This rod joins an air piston to a tool plate, and a lock grips it between them. Distances are from its plate end.

- Plate: recess 20.5 mm wide, 2 deep; an M12 screw reaches 18.5 mm into the rod.
- Piston: recess 20 mm wide, 2 deep; an M10 screw reaches 19 mm in. Plate face to piston face: 213 mm.
- Bearing bore 20 mm, running play about 0.04. Rubber seals, 19.3 mm free bore, are slid on over the plate end, the first of them just behind the bearing.
- A scraper and seals run on the rod from 12.5 mm onward.
- The lock's two hard crowns may grip anywhere from 27 to 181 mm, with up to 15 kN each on small spots, and bend the rod with 34 N m.
- Push 1,963 N. The rod must be held against turning while its screws are tightened.
- 1,200 a year.

The crowns' small contact spots decide the material: a soft rod would dent and then cut its seals. I use induction-hardened shaft, whose core stays soft enough to tap. It is turned to length, ground, and given 20 µm of hard chrome, which brings 19.92 mm to 19.96. It is baked after plating.

Length is 213 + 2 + 2 = 217 mm. Bending gives 34,000 / 776 = 44 MPa, so 20 mm is ample.

Both threads are 22 mm deep. The M12 drilling ends just short of 27 mm, so the lock always grips solid steel. Two spanner flats, 17 mm across, end at 12.5 mm, where the scraper's run begins, and leave 2.5 mm of wall outside the thread. The plate end tapers to 18.3 mm, smaller than the free seals. The bearing passes the flats just ahead of the first seal, so a sleeve over the rod would not go through. A fitting cap with a tapered nose, no wider than the rod, has two tongues that fill the flats flush while the seals go on.

CAD program (CadQuery, mm):

```python
"""Piston rod."""

import math
import cadquery as cq

STROKE = 150
ROD = 20
ROD_PLAY = 0.08  # off the rod's diameter; the chrome takes half of it back
LEAD, BREAK = 0.5, 0.3  # lead-in chamfer, broken edge
POINT = 140  # drill point
M10 = (10, 1.5, 8.6)
M12 = (12, 1.75, 10.2)
BUMPER_T = 5
BUMPER_PROUD = 2.5
COLLAR_PLUG_L = 9
COLLAR_L = COLLAR_PLUG_L + BUMPER_T - BUMPER_PROUD
ROD_RECESS = 2
ROD_THREAD = 22
ROD_LEAD = (0.8, 1.4)
PISTON_HOME = COLLAR_L + BUMPER_PROUD + STROKE
PLATE_GAP = 13  # to the lock when retracted; the rod's flats stay clear of the scraper when the bumper gives
FLATS = 17
FLATS_L = 10.5
FLATS_R = 1
LOCK_L = 36
ROD_D = ROD - ROD_PLAY
PLATE_HOME = -LOCK_L - PLATE_GAP
ROD_L = PISTON_HOME - PLATE_HOME + 2 * ROD_RECESS
FLATS_END = ROD_RECESS + FLATS_L


def land(x0, x1, d, front=0.0, rear=0.0):
    """A diameter from x0 to x1 with a 45 degree chamfer at either end; negative chamfers open a bore."""
    start = [(x0, d - 2 * front), (x0 + abs(front), d)] if front else [(x0, d)]
    return start + ([(x1 - abs(rear), d), (x1, d - 2 * rear)] if rear else [(x1, d)])


PISTON_ROD_OUT = [(0, ROD_D - 2 * ROD_LEAD[0]), *land(ROD_LEAD[1], ROD_L, ROD_D, 0, LEAD)]


def turned(outline):
    """A solid revolved about x through the (x, diameter) given."""
    points = [(outline[0][0], 0), *[(x, d / 2) for x, d in outline if d], (outline[-1][0], 0)]
    return cq.Workplane("XY").polyline(points).close().revolve(360, (0, 0, 0), (1, 0, 0))


def drill_depth(thread, depth):
    """Full diameter under a thread of that depth."""
    return math.ceil(2 * (depth + 1.5 * thread[1] + 0.1)) / 2


def point_length(d):
    return d / 2 / math.tan(math.radians(POINT / 2))


def tapped(thread, depth, lead=BREAK):
    """A cutter that goes in along +x from the origin."""
    major, _, core = thread
    floor = drill_depth(thread, depth)
    tip = (floor + point_length(core), 0)
    return turned([*land(0, depth, major, -lead), *land(depth, floor, core), tip])


# spanner flats; a fitting cap's tongues fill them while the seals are slid over
flats = (
    cq.Workplane("XY")
    .pushPoints([(0, -(FLATS + ROD / 2) / 2), (0, (FLATS + ROD / 2) / 2)])
    .rect(2 * FLATS_END, ROD / 2)
    .extrude(ROD / 2, both=True)
    .edges("|Z")
    .fillet(FLATS_R)
)

rod = (
    turned(PISTON_ROD_OUT)
    .cut(tapped(M12, ROD_THREAD))
    .cut(tapped(M10, ROD_THREAD).rotate((0, 0, 0), (0, 0, 1), 180).translate((ROD_L, 0, 0)))
    .cut(flats)
)

result = rod
```
